Two of these, 2,000 a year, stand on the inner face of a 4 mm stainless tank wall, 290 mm apart, and locate one end of an insulating frame that carries switch contacts; the frame weighs about 25 kg and hangs on four such points. With that wall face as datum, the frame's 12 mm laminate cheek must lie with its near face at 48.5 mm, and it has a 16 mm hole at each place, through which an M10 × 30 bolt with a 4 mm washer pulls it tight. The frame is lowered past the bosses and then slides towards them, with only 10 mm of room to stand back, and the welded wall itself is not flat or true enough to set its position.

The wall can't be trusted for position, so the boss has to carry the true faces itself. I saw it from 28 mm round 304, which welds to the tank, and leave it long. After welding, its face is milled at 48.5 mm and its spigot to 15.9 mm, which gives 0.1 mm of play in the cheek's hole.

The spigot is 4 mm high. That locates the cheek, needs less than half of the 10 mm the frame can stand back, and stops 8 mm short of the cheek's far side, so the washer clamps laminate and not steel. Round it, the 28 mm face leaves a 6 mm wide ring for the cheek to bear on.

The M10 thread is 24 mm deep from the spigot's end. The bolt reaches 18 mm into it, well over one diameter. The hole is blind and never comes near the tank wall.

The part in OpenSCAD (millimetres):

```openscad
// Frame boss. Its face and spigot locate the frame's front cheek.

$fn = 96;
eps = 0.01;

COARSE_10 = 1.5;  // M10 coarse pitch
TANK_D = 465;
WALL = 4;
CHEEK_Y = 168;
CHEEK_T = 12;
FRAME_GAP = TANK_D / 2 - WALL - CHEEK_Y - CHEEK_T;
FRAME_BOSS_D = 28;
FRAME_SPIGOT = 16;
FRAME_SPIGOT_L = 4;
FRAME_TAP = 24;
FRAME_FIT = 0.1;

// A blind thread, down from z = 0, with its core hole three pitches deeper.
module tapped(d, depth, pitch) {
    core = (d - pitch) / 2;
    floor_z = -depth - 3 * pitch;
    rotate_extrude()
        polygon([
            [0, eps], [d / 2, eps], [d / 2, -depth], [core, -depth],
            [core, floor_z], [0, floor_z - 0.6 * core]
        ]);
}

difference() {
    union() {
        cylinder(d = FRAME_BOSS_D, h = FRAME_GAP);
        cylinder(d = FRAME_SPIGOT - FRAME_FIT, h = FRAME_GAP + FRAME_SPIGOT_L);
    }
    translate([0, 0, FRAME_GAP + FRAME_SPIGOT_L])
        tapped(10, FRAME_TAP, COARSE_10);
}
```
